Four of these bearings carry the lower front pivot of a prosthetic knee, two in the bracket's 7.1 mm walls and two in a link's 6.5 mm walls. Each sits in a 14 mm H7 hole and runs on an 11.98 mm ground pin. It must also keep the wall from rubbing on the part beside it, across a gap of 1.1 mm, with about 0.1 mm of side play left. The pivot only rocks, by less than 30 degrees either way, but each bearing takes up to 2.4 kN at every step for 3 million steps. Grease is applied at assembly; sweat may get in. 6,000 a year.

Slow rocking under high load suits a greased solid bronze bush better than rollers, which would press on the same few lines of the pin. I turn it from phosphor bronze. It is 7.5 mm long, so 2.4 kN / (12 x 7.5) is 27 MPa.

An 18 mm flange, 1 mm thick, serves as the thrust face and leaves 0.1 mm of the gap as play. The 6.5 mm behind it ends flush in the thinner wall and 0.6 mm short in the thicker, so one bush fits both. The outside is 14.035 mm for a firm press, with a tapered lead at its inner end. Pressing closes the bore, so it is reamed to 12.02 mm beforehand and comes out near 12.00, for sizing in line with its partner. The pin then has 0.02 mm of play.

The part in build123d (millimetres):

```python
"""Pivot bush."""

from build123d import *

LONG_PIN = 12
PRESS = 0.025
BUSH_PRESS = 0.035
PIVOT_BUSH = (LONG_PIN, 14, 7.5, 18)
BUSH_CLOSE = 0.02
THRUST = 1
LEAD = 0.3


def lathe(*points):
    """Half of a turned section, (radius, z)."""
    return Plane.XZ * Face(Wire.make_polygon([(r, z) for r, z in points]))


def bore(*steps, lead=LEAD):
    """A stepped hole down from z = 0: (diameter, depth) for each step, with a lead-in."""
    r = steps[0][0] / 2
    points, top = [(0, 1), (r + lead, 1), *([(r + lead, 0)] if lead else [])], lead if lead else -1
    for d, depth in steps:
        points += [(d / 2, -top), (d / 2, -depth)]
        top = depth
    return Solid.revolve(lathe(*dict.fromkeys(points), (0, -top)), 360, Axis.Z)


def cut(tool, *places):
    for place in places:
        add(place * tool, mode=Mode.SUBTRACT)


def bush(inner, outer, length, flange=0, press=PRESS):
    """A turned bush for an H7 seat, down from its outer face."""
    r = (outer + press) / 2
    collar = ((r, -THRUST), (flange / 2, -THRUST), (flange / 2, 0)) if flange else ((r, -LEAD), (r - LEAD, 0))
    with BuildPart() as sleeve:
        revolve(lathe((0, -length), (r - 0.2, -length), (r, 0.6 - length), *collar, (0, 0)), Axis.Z)
        cut(bore((inner + BUSH_CLOSE, length), lead=0.2), Pos(0, 0, 0), Pos(0, 0, -length) * Rot(180, 0, 0))
    return sleeve.part


result = bush(*PIVOT_BUSH, press=BUSH_PRESS)
```
